At the end of a boom, a housing holds valves, hoses and a vacuum tank, and this cover closes its front and top against workshop dust. One person must be able to take it off for service. Measure from the vertical axis at the boom's tip and from the housing's underside. The two side plates have outer faces 380 mm apart. Their edges rise 198 mm ahead of the axis to a height of 90, slope back to 53.5 mm ahead at 578, and run level to 370 mm behind. M5 threads lie 140 mm to each side of the middle: in the top at 10 mm ahead and 335 mm behind the axis, and in the front edge of the floor at a height of 6. It carries no load but its own weight. Sixty a year.

One sheet can cover front, slope and top, because all three follow the same edge line. Two folds across the 380 mm width do it, and there is no seam for dust to enter between the faces. I use 2 mm DC01, laser cut, folded with a 2 mm inside radius and powder coated.

The cover lies on the side plates' edges and ends flush with their outer faces, so it needs no side flanges and draws off forwards without catching on hoses. It weighs about 6 kg, which one person can hold while taking out the screws.

Six 7 mm holes match the threads, four in the top and two near the front's lower edge. The usual 5.5 mm would leave the screws only 0.25 mm each way, and a welded housing of this size is easily 1 mm out, so some screws might not find their threads. 7 mm gives 1 mm each way. Each screw has an M5 washer under its head, 10 mm across, which covers the hole even when the screw sits 1 mm off its middle. The slope stays free of screws, as the folds on either side hold it flat.

The model, in build123d:

```python
"""Tip cover.

The origin is on the vertical axis, in the cover's top face, 580 above the housing's underside; x points ahead.
A name in _Z is a height above the workshop floor, and the housing's underside is at BOOM_Z.
"""

from build123d import *

BEND_R = 2  # inside the bends of thin sheet
COVER_HOLE = 7  # for M5 with a washer: 1 each way, as the housing is welded
BOOM_Z = 1700
TIP_W, TIP_REAR, TIP_NOSE, TIP_BROW, TIP_KNEE_Z, TIP_TOP_Z = 380, 370, 200, 55, 1790, 2280
FLOOR_T = 12
COVER_T = 2
TIE_XS = (-335, 10)
COVER_SCREW_Y = 140


def shifted(points, x, y):
    return [(px + x, py + y) for px, py in points]


def lugs(at, half):
    """The two screws of a unit, along y."""
    return shifted([(0, -half), (0, half)], *at)


def spots(points, z=0.0):
    return [Pos(x, y, z) for x, y in points]


FRONT = Rot(90, 0, 0)
BACK, RIGHT, LEFT = (Rot(0, 0, angle) * FRONT for angle in (180, 90, -90))
UNDER = (Align.CENTER, Align.CENTER, Align.MAX)
TIP_PROFILE = [(TIP_NOSE, BOOM_Z), (TIP_NOSE, TIP_KNEE_Z), (TIP_BROW, TIP_TOP_Z), (-TIP_REAR, TIP_TOP_Z)]


def drill(d, depth, places):
    """Holes in the part that is open, down the -z of each place."""
    with Locations(*places):
        Cylinder(d / 2, depth, align=UNDER, mode=Mode.SUBTRACT)


def inset(points, by):
    """An open line moved to its left."""
    lefts = [(Vector(b) - Vector(a)).normalized().rotate(Axis.Z, 90) for a, b in zip(points, points[1:])]
    moved = [Vector(p) + (a + b) * (by / (1 + a.dot(b))) for p, a, b in zip(points, lefts[:1] + lefts, lefts + lefts[-1:])]
    return [(p.X, p.Y) for p in moved]


def bent_section(outside, t, radius, plane=Plane.XY):
    """The section of a folded sheet whose outer line turns left at each corner."""
    inside = inset(outside, t)
    with BuildSketch(plane) as sketch:
        with BuildLine():
            FilletPolyline(*outside, radius=radius + t)
            FilletPolyline(*inside, radius=radius)
            Line(outside[0], inside[0])
            Line(outside[-1], inside[-1])
        make_face()
    return sketch.sketch


with BuildPart() as part:
    extrude(bent_section(shifted(TIP_PROFILE, 0, -TIP_TOP_Z), COVER_T, BEND_R, Plane.XZ), TIP_W / 2, both=True)
    drill(COVER_HOLE, COVER_T, [place for x in TIE_XS for place in spots(lugs((x, 0), COVER_SCREW_Y))])
    drill(COVER_HOLE, COVER_T, [Pos(TIP_NOSE, y, BOOM_Z + FLOOR_T / 2 - TIP_TOP_Z) * RIGHT for y in (-COVER_SCREW_Y, COVER_SCREW_Y)])

result = part.part
```
